A gantry's carriage runs along this level beam, 150 of which are needed a year. Measured from the rail plane, mid-height and mid-length, it carries two 20 mm guide rails, 2,000 mm long, at 70 mm above and below the middle, with M5 holes every 60 mm. A 24 x 24 mm rack of the same length lies 42 mm behind the rail plane, teeth up, its foot 56 mm below the middle, with M6 holes every 125 mm and a 6 mm pin hole 31.7 mm from each end, all 8 mm above the foot. Two steel switch bars, 170 x 30 x 6 mm, stand on edge on the rack's floor, centred 933 mm either side and 52.5 mm up. Two stands support the beam 103 mm below the middle and hold it from behind by M8 threads 825 and 975 mm out, 89 mm up and down. Buffer plates close both ends. The load is 94 kg and about 170 N m of twist, in oil mist.

Two rails and a rack must lie parallel over 2 m, so I give the beam its own section in 6063-T6, sawn to 2,046 mm. At 150 a year that is about 310 m of extrusion. Rail seats, rack seat and their shoulders carry stock and are milled in one set-up, because an extruded face isn't straight enough for a guide rail.

A shoulder 3 mm high locates each rail, and the channel's lower wall locates the rack. Behind each rail 13 mm of wall gives the M5 screws their thread. Chambers behind the rails, across the mounting holes and in the back wall take out about 9 kg.

The mounting screws sink 40 mm, so their heads bear on solid metal at the back, with 14 mm under them, and don't crush a chamber. Their holes run the whole length at 150 mm pitch. The switch bars are screwed on through the back. Anodising protects the surface.

CAD program (build123d, mm):

```python
"""Beam."""

from collections import namedtuple
from build123d import *

Metric = namedtuple("Metric", "pitch clear counterbore head key")
METRIC = {3: Metric(0.5, 3.4, 6.5, 5.5, 2.5), 4: Metric(0.7, 4.5, 8, 7, 3), 5: Metric(0.8, 5.5, 9.5, 8.5, 4),
          6: Metric(1, 6.6, 11, 10, 5), 8: Metric(1.25, 9, 14, 13, 6), 10: Metric(1.5, 11, 18, 16, 8),
          12: Metric(1.75, 13.5, 20, 18, 10), 16: Metric(2, 17.5, 26, 24, 14)}
LEAD_IN = 0.5
DOWEL_D = 6
DOWEL_SLOT_TRAVEL = 2
EAST = (1, 0, 0)
WEST = (-1, 0, 0)
BACK = (0, 1, 0)
FRONT = (0, -1, 0)
Holes = namedtuple("Holes", "name kind way points d depth through pitch head sink", defaults=(0, 0, 0))


def tapped(name, way, points, m, depth, through=False, pitch=None):
    return Holes(name, "tap", way, points, m, depth, through, pitch or METRIC[m].pitch)


def counterbored(name, way, points, m, depth, sink, head=None):
    return Holes(name, "counterbore", way, points, METRIC[m].clear, depth, True, 0, head or METRIC[m].counterbore, sink)


def countersunk(name, way, points, m, depth):
    return Holes(name, "countersink", way, points, METRIC[m].clear, depth, True, 0, 2.24 * m + 0.4, 0.2)


def reamed(name, way, points, depth, through=False, d=DOWEL_D):
    return Holes(name, "ream", way, points, d, depth, through)


def core_d(holes):
    """The stock drill that goes before the tap."""
    return round(holes.d - holes.pitch + 0.01, 1)


def drill_depth(holes):
    """A blind thread is drilled three pitches deeper."""
    return holes.depth + (0 if holes.through else 3 * holes.pitch)


def seats(holes, lift=0):
    """Where the screws of a pattern bear."""
    return [Location(Plane(p, z_dir=holes.way)) * Pos(0, 0, lift - holes.sink) for p in holes.points]


def cut_dowel_slot(h):
    first, last = map(Vector, h.points)
    mouth = Plane((first + last) / 2, last - first, h.way)
    for wide, depth, taper in ((h.d, h.depth, 0), (h.d + 2 * LEAD_IN, LEAD_IN, 45)):
        with BuildSketch(mouth) as outline:
            SlotCenterToCenter(DOWEL_SLOT_TRAVEL, wide)
        extrude(outline.sketch, amount=-depth, taper=taper, mode=Mode.SUBTRACT)


def cut_holes(*patterns):
    """Hole features in the part that is being built."""
    for h in patterns:
        if h.kind == "slot":
            cut_dowel_slot(h)
            continue
        with Locations(*seats(h, h.sink)):
            if h.kind == "counterbore":
                CounterBoreHole(h.d / 2, h.head / 2, h.sink, h.depth)
            elif h.kind == "countersink":
                CounterSinkHole(h.d / 2, h.head / 2, h.depth, 90)
            elif h.kind == "ream":
                CounterSinkHole(h.d / 2, h.d / 2 + LEAD_IN, h.depth, 90)
            elif h.kind == "tap" and not h.through:
                CounterBoreHole(core_d(h) / 2, h.d / 2, h.depth, drill_depth(h))
            else:
                Hole(h.d / 2, h.depth)


def row(count, pitch, middle=0):
    return [middle + (k - (count - 1) / 2) * pitch for k in range(count)]


def both(*sizes):
    return [way * size for size in sizes for way in (-1, 1)]


def grid(xs, ys, zs):
    """Rows of points, run to and fro."""
    return [(x, y, z) for j, (y, z) in enumerate((y, z) for y in ys for z in zs) for x in (xs if j % 2 == 0 else xs[::-1])]


RAIL_W = 20
RAIL_PITCH = 60
X_RACK_L = 2000
RACK_HOLE_PITCH = 125
RACK_HOLE_UP = 8
RACK_DOWEL_IN = 31.7


def rack_screw_x(length, start=0):
    return row(length // RACK_HOLE_PITCH, RACK_HOLE_PITCH, start + length / 2)


def rack_dowel_x(length, start=0):
    return [start + RACK_DOWEL_IN, start + length - RACK_DOWEL_IN]


BEAM_L, BEAM_H, BEAM_BACK, FLOOR_Y, CHANNEL_H = 2046, 206, 60, 42, 112
LIP_Y, LIP_T, SHELF_Y, SHOULDER_H, SEAT_W, RACK_SEAT_W = -12, 6, 6, 3, 21, 26
RAIL_GAUGE = 140
X_RAIL_HOLES = 34
MOUNT_PITCH, MOUNT_COUNT, MOUNT_GAUGE = 150, 14, 178
RAIL_WALL, CHAMBER_R = 13, 2
GROOVE_Y, GROOVE_W, GROOVE_DEPTH = 45, 8, 4  # along the top and the underside
BEAM_CHAMBERS = [(RAIL_WALL, 44, 64, 78), (22, 38, 84, 94), (47, 55, 3, 36)]  # y from, to, z from, to
X_RACK_FROM, X_RACK_Z = -X_RACK_L / 2, -CHANNEL_H / 2
END_SCREW_YZ = [(14, -93), (52, -93), (52, -44), (52, 44), (52, 93), (14, 93)]
MOUNT_HOLES = counterbored("mounting", FRONT, grid(row(MOUNT_COUNT, MOUNT_PITCH), [SHELF_Y], row(2, MOUNT_GAUGE)), 8, BEAM_BACK - SHELF_Y, 40)  # heads bear on the solid back wall
BEAM_RACK_HOLES = tapped("rack", FRONT, grid(rack_screw_x(X_RACK_L, X_RACK_FROM), [FLOOR_Y], [X_RACK_Z + RACK_HOLE_UP]), 6, 15)
BEAM_HOLES = [
    MOUNT_HOLES, BEAM_RACK_HOLES,
    tapped("rail", FRONT, grid(row(X_RAIL_HOLES, RAIL_PITCH), [0], row(2, RAIL_GAUGE)), 5, RAIL_WALL, True),
    reamed("rack dowel", FRONT, grid(rack_dowel_x(X_RACK_L, X_RACK_FROM), [FLOOR_Y], [X_RACK_Z + RACK_HOLE_UP]), 12)]
BEAM_END_HOLES = [tapped("end plate", way, [(way[0] * BEAM_L / 2, y, z) for y, z in END_SCREW_YZ], 5, 14) for way in (WEST, EAST)]
DOG_T = 6
DOG_X = 933
DOG_SCREWS_X = 130
DOG_PLAY = 0.5
DOG_Z = (CHANNEL_H - DOG_T) / 2 - DOG_PLAY
DOG_SCREWS = countersunk("dog", BACK, grid([x for middle in both(DOG_X) for x in row(2, DOG_SCREWS_X, middle)], [BEAM_BACK], [DOG_Z]), 3, BEAM_BACK - FLOOR_Y)
CORNER = (Align.MIN, Align.MIN)


def beam_section(stock=0):
    """The extrusion in (y, z); stock lies on the rail seats, the rack seat and their shoulders."""
    inner, rail, outer = CHANNEL_H / 2, (RAIL_GAUGE - RAIL_W) / 2, BEAM_H / 2
    half = [(FLOOR_Y, 0), (BEAM_BACK, 0), (BEAM_BACK, outer), (LIP_Y, outer), (LIP_Y, outer - LIP_T), (SHELF_Y, outer - LIP_T),
            (SHELF_Y, rail + SEAT_W), (-stock, rail + SEAT_W), (-stock, rail + stock), (-SHOULDER_H, rail + stock), (-SHOULDER_H, inner), (FLOOR_Y, inner)]
    with BuildSketch() as section:
        Polygon(*half, align=None)
        fillet([v for v in section.vertices() if v.Y == outer], 1)
        for y0, y1, z0, z1 in BEAM_CHAMBERS:
            with Locations((y0, z0)):
                RectangleRounded(y1 - y0, z1 - z0, CHAMBER_R, align=CORNER, mode=Mode.SUBTRACT)
        with Locations((GROOVE_Y, outer)):
            RectangleRounded(GROOVE_W, 2 * GROOVE_DEPTH, CHAMBER_R, mode=Mode.SUBTRACT)
        mirror(about=Plane.XZ)
        if stock:
            with Locations((FLOOR_Y - stock, X_RACK_Z)):
                Rectangle(stock, RACK_SEAT_W, align=CORNER)
            with Locations((-SHOULDER_H, X_RACK_Z)):
                Rectangle(SHOULDER_H + FLOOR_Y, stock, align=CORNER)
    return section.sketch


section = Plane.YZ * beam_section()
with BuildPart() as beam:
    extrude(section, amount=BEAM_L / 2, both=True)
    cut_holes(*BEAM_HOLES, *BEAM_END_HOLES, DOG_SCREWS)

result = beam.part
```
